This is the fastest gear shaft in a servo's reduction: 4,500 rpm unloaded, 0.25 N·m at a stall. Take z = 0 at the top of its lower bush; sizes are in mm.

The lower bush has a 2.0 bore and is 3 deep. The upper one has a 2.5 bore, is 3 deep and opens at z 12.7, with a loose thrust washer (bore 2.7, 0.5 thick) under it. Both are blind, with a 0.2 chamfer in the mouth, and the shaft needs 0.3 of end float.

A wheel with a 2.4 bore is fixed on the shaft from z 0 to 2.1 and brings in the torque. The shaft must drive a 43-tooth gear of module 0.3, 20° and −0.4 shift at 4.3:1. That gear lies between z 8.7 and 11.3, 7.97 away.

20,000 a year, running in grease.

At 4.3:1 the shaft needs ten teeth. Of module 0.3 and shifted +0.4, they are 3.84 mm over the tips and 2.49 mm at the roots. With so little metal, teeth and shaft have to be one piece: 16MnCr5, turned, hobbed, case-hardened and ground on the journals.

The driven gear uses only 2.6 mm of tooth length, yet the teeth run for 9.8 mm, from the wheel to the thrust washer. A plain shank would have to be thinner than the roots to clear the hob, so it would be no stiffer.

Everything outside the teeth stays under 2.49 mm, so the hob passes over it. That covers the 2.42 mm spigot for the pressed and welded wheel, and journals of 1.97 and 2.47 mm with 0.03 mm of play. The corner between lower journal and spigot has a 0.2 mm radius. The upper journal is 3.4 mm long, since it passes through the washer first.

CAD program (OpenSCAD, mm):

```openscad
// First pinion. Here z = 0 is its lower end, 2.9 mm below the top of the lower bush.

$fn = 96;

LEAD_IN = 0.3;
PRESSURE_ANGLE = 20;
THINNING = 0.02;  // of the module, off each tooth, for backlash

// First pinion
MODULE = 0.3;
TEETH = 10;
SHIFT = 0.4;

// Wheels; hub: the height of its thrust face
FIRST_FACE = 1.8;
FIRST_BORE = 2.4;
FIRST_HUB = 0.3;
SECOND_FACE = 2.6;
SECOND_HUB = 0.3;
THIRD_FACE = 5.4;

SPIGOT_PRESS = 0.02;
END_PLAY = 0.1;      // a relief
END_FLOAT = 0.3;     // how far a gear can slide
WHEEL_GAP = 0.6;     // between wheels that pass over each other
RUNNING_PLAY = 0.03; // of the two fine gears' journals
SHOULDER_R = 0.2;
WASHER_T = 0.5;

BUSH_LENGTH = 3;
SHAFT_BUSH_BORE = 2.5;
SMALL_BUSH_BORE = 2;

// Radii along the shaft
low_r = (SMALL_BUSH_BORE - RUNNING_PLAY) / 2;
spigot_r = (FIRST_BORE + SPIGOT_PRESS) / 2;
high_r = (SHAFT_BUSH_BORE - RUNNING_PLAY) / 2;

// Heights along the shaft; each journal stops short of its seat's floor, also when the gear has slid up
spigot_z = BUSH_LENGTH - END_PLAY;
gear_z = spigot_z + FIRST_HUB + FIRST_FACE;
gear_length = THIRD_FACE + WHEEL_GAP + SECOND_FACE + SECOND_HUB + END_FLOAT + WHEEL_GAP;
length = gear_z + gear_length + BUSH_LENGTH + WASHER_T - END_PLAY;

// Tooth form
pitch_r = MODULE * TEETH / 2;
base_r = pitch_r * cos(PRESSURE_ANGLE);
tip_r = MODULE * (TEETH + 2 + 2 * SHIFT) / 2;
root_r = MODULE * (TEETH - 2.5 + 2 * SHIFT) / 2;
foot_r = root_r + 0.2 * MODULE;
start_r = max(base_r, foot_r);
thickness = MODULE * (PI / 2 + 2 * SHIFT * tan(PRESSURE_ANGLE) - THINNING);
step = 360 / TEETH;

function polar(radius, degrees) = radius * [cos(degrees), sin(degrees)];

function involute(degrees) = tan(degrees) * 180 / PI - degrees;

function half_angle(r) =
    thickness / (2 * pitch_r) * 180 / PI
    + involute(PRESSURE_ANGLE) - involute(acos(min(base_r / r, 1)));

// The section of an involute spur gear, with a tooth on +x.
module teeth() {
    n = 12;  // points along a flank and around a root
    flank = [
        if (start_r > foot_r) foot_r,
        for (i = [0 : n]) start_r + (tip_r - start_r) * i / n
    ];
    last = len(flank) - 1;

    // The root is an arc from foot to foot, through the root circle
    gap = step / 2 - half_angle(foot_r);
    half_chord = foot_r * sin(gap);
    depth = foot_r * cos(gap) - root_r;
    arc_r = (half_chord * half_chord + depth * depth) / (2 * depth);
    sweep = asin(half_chord / arc_r);

    tooth = [
        for (i = [0 : last]) polar(flank[i], -half_angle(flank[i])),
        polar(tip_r, 0),
        for (i = [last : -1 : 0]) polar(flank[i], half_angle(flank[i])),
        for (i = [1 : n - 1])
            polar(root_r + arc_r, step / 2)
            + polar(arc_r, step / 2 + 180 + sweep * (1 - 2 * i / n))
    ];

    polygon([
        for (k = [0 : TEETH - 1], p = tooth)
            [p.x * cos(k * step) - p.y * sin(k * step),
             p.x * sin(k * step) + p.y * cos(k * step)]
    ]);
}

// The journals and the spigot, with both ends chamfered; they meet inside the gear.
module core() {
    middle = gear_z + gear_length / 2;
    rotate_extrude()
        polygon([
            [0, 0],
            [low_r - LEAD_IN, 0],
            [low_r, LEAD_IN],
            // A radius in the plain shoulder
            for (i = [0 : 16])
                [low_r + SHOULDER_R, spigot_z - SHOULDER_R]
                + polar(SHOULDER_R, 180 - 90 * i / 16),
            [spigot_r, spigot_z],
            [spigot_r, middle],
            [high_r, middle],
            [high_r, length - LEAD_IN],
            [high_r - LEAD_IN, length],
            [0, length]
        ]);
}

union() {
    core();
    translate([0, 0, gear_z])
        linear_extrude(height = gear_length)
            teeth();
}
```
